Two steel rails of a server drive tray need a cross member at their front ends that holds them parallel, shields the opening and lets 0.5 l/s of air through, with no hole over 8 mm across. From its front face, the centreline and mid-height, the rails' inner faces are 35.1 mm to each side and 16.6 mm high, including the 1.2 mm radius that rounds them off at top and bottom, each with two studs 1.3 mm across and 0.4 mm high, 2.75 mm back and 4.6 mm above and below centre; a plastic front is screwed on by two 2.2 mm screws 24 mm each side, with 1.6 mm pegs 4.4 mm below them. A drive up to 70.1 mm wide may come within 4.45 mm of the face and reaches 7.4 mm below centre, while the tray ends at 8.3 mm; rail tips 119 mm back see a few newtons in handling, and the yearly need is 200,000.

Only 0.9 mm remains under the drive, so the sheet is 0.8 mm thick and clears it by 0.1 mm. DC01 steel suits both the progressive die and laser welding to the rails; the frame is zinc plated afterwards.

Side tabs lap the rails and take their studs in 1.4 mm holes, which set the position for welding. The tabs end 4.3 mm back, just ahead of the drive, because the drive is too wide to pass between them.

The tabs alone are a short grip on long rails. A foot is therefore folded back along the lower edge. It is 3.6 mm deep in the middle and widens into corner gussets that reach 14 mm back, where they are welded to the rails too.

Fourteen 5 mm square holes give about 348 mm² for air. Their diagonal is 6.7 mm, and the webs between them are 1 mm wide.

The part in FreeCAD (millimetres):

```python
"""Shield plate. The frame's cross member, with its front face at y = 0: a perforated plate, whose side tabs and gusseted foot are folded back."""

import math

import FreeCAD as App
import Part
from FreeCAD import Vector

HALF = 8.3  # half the height of rails and bezel, which enclose the gussets and an SFF-8201 drive 15 high
INSIDE = 35.1  # half the room between the rails: SFF-8201 drive, 69.85 +- 0.25 wide
SHEET_T, SHEET_R = 0.8, 0.4
CORNER = SHEET_T + SHEET_R
RELIEF = 0.9
TAB_Y, TAB_Z = 4.4, -6.2  # the shield's side tabs lap the rails, and end ahead of a drive in the forward holes
STUD_Y = 2.85
STUD_Z = 4.6
STUD_D = 1.3
SHIELD_TOP = HALF - 0.3
GUSSET_X, GUSSET_ROOT, GUSSET_END, GUSSET_R = 21, 3.6, 14, 8
GUSSET_OUT = INSIDE + 0.05  # meets the round of the rail's lower bend
PLATE_X = INSIDE - CORNER - SHEET_R  # half the shield's width between the reliefs of its tabs
GUSSET = [
    (PLATE_X, CORNER + RELIEF),
    (GUSSET_OUT, CORNER + 2 * RELIEF),
    (GUSSET_OUT, GUSSET_END),
    (GUSSET_X + GUSSET_END - GUSSET_ROOT, GUSSET_END),
    (GUSSET_X, GUSSET_ROOT),
]
AIR_W, AIR_WEB, AIR_COLUMNS = 5, 1, 7  # two rows of square air holes
AIR_PITCH = AIR_W + AIR_WEB
SCREW_X, SCREW_HOLE = 24, 2.5
PEG_Z, PEG_D, HOLE_PLAY = -4.4, 1.6, 0.1  # the bezel's pegs locate strip and frame
STRIP_T = 0.1  # an earthing strip between the bezel (the plastic front) and this plate; TAB_Y and STUD_Y count from the bezel's back, so it is taken off them


def fillet_at(shape, x, y, radius):
    """Fillet the edges whose midpoints lie at -x or x, and at y."""
    edges = [
        e
        for e in shape.Edges
        if abs(abs(e.CenterOfMass.x) - x) < 0.01 and abs(e.CenterOfMass.y - y) < 0.01
    ]
    return shape.makeFillet(radius, edges)


# the plate, bent back at its lower edge
def at(y, z):
    return Vector(-PLATE_X, y, z)


def bend(radius):
    """The point halfway round the bend."""
    d = radius * math.sqrt(0.5)
    return at(CORNER - d, CORNER - HALF - d)


outer = Part.Arc(at(0, CORNER - HALF), bend(CORNER), at(CORNER, -HALF))
inner = Part.Arc(at(CORNER, SHEET_T - HALF), bend(SHEET_R), at(SHEET_T, CORNER - HALF))
profile = Part.Wire([
    Part.LineSegment(at(0, SHIELD_TOP), at(0, CORNER - HALF)).toShape(),
    outer.toShape(),
    Part.LineSegment(at(CORNER, -HALF), at(GUSSET[0][1], -HALF)).toShape(),
    Part.LineSegment(at(GUSSET[0][1], -HALF), at(GUSSET[0][1], SHEET_T - HALF)).toShape(),
    Part.LineSegment(at(GUSSET[0][1], SHEET_T - HALF), at(CORNER, SHEET_T - HALF)).toShape(),
    inner.toShape(),
    Part.LineSegment(at(SHEET_T, CORNER - HALF), at(SHEET_T, SHIELD_TOP)).toShape(),
    Part.LineSegment(at(SHEET_T, SHIELD_TOP), at(0, SHIELD_TOP)).toShape(),
])
plate = Part.Face(profile).extrude(Vector(2 * PLATE_X, 0, 0))

# the foot with its gussets
outline = [Vector(x, y, -HALF) for x, y in GUSSET + [(-x, y) for x, y in reversed(GUSSET)]]
foot = Part.Face(Part.makePolygon(outline + outline[:1])).extrude(Vector(0, 0, SHEET_T))
foot = fillet_at(foot, GUSSET_X, GUSSET_ROOT, GUSSET_R)

# the side tabs
tab_height = SHIELD_TOP - TAB_Z
tabs = Part.makeBox(2 * INSIDE, TAB_Y - STRIP_T, tab_height, Vector(-INSIDE, 0, TAB_Z))
tabs = fillet_at(tabs, INSIDE, 0, CORNER)
room = Part.makeBox(2 * (INSIDE - SHEET_T), TAB_Y, tab_height, Vector(SHEET_T - INSIDE, SHEET_T, TAB_Z))
room = fillet_at(room, INSIDE - SHEET_T, SHEET_T, SHEET_R)
plate = plate.multiFuse([foot, tabs.cut(room)]).removeSplitter()

# the holes for the rails' studs
studs = [
    Part.makeCylinder(
        (STUD_D + HOLE_PLAY) / 2, 2 * INSIDE, Vector(-INSIDE, STUD_Y - STRIP_T, z), Vector(1, 0, 0)
    )
    for z in (-STUD_Z, STUD_Z)
]

# the holes for the two screws and the two pegs
screws = [
    Part.makeCylinder(SCREW_HOLE / 2, SHEET_T, Vector(x, 0, 0), Vector(0, 1, 0))
    for x in (-SCREW_X, SCREW_X)
]
pegs = [
    Part.makeCylinder((PEG_D + HOLE_PLAY) / 2, SHEET_T, Vector(x, 0, PEG_Z), Vector(0, 1, 0))
    for x in (-SCREW_X, SCREW_X)
]

air_hole = Part.makeBox(AIR_W, SHEET_T, AIR_W, Vector(-AIR_W / 2, 0, -AIR_W / 2))
air_hole = fillet_at(air_hole, AIR_W / 2, SHEET_T / 2, SHEET_R)
air = [
    air_hole.translated(Vector((i - (AIR_COLUMNS - 1) / 2) * AIR_PITCH, 0, z))
    for i in range(AIR_COLUMNS)
    for z in (-AIR_PITCH / 2, AIR_PITCH / 2)
]

result = plate.cut(studs + screws + pegs + air)
Part.show(result)
```
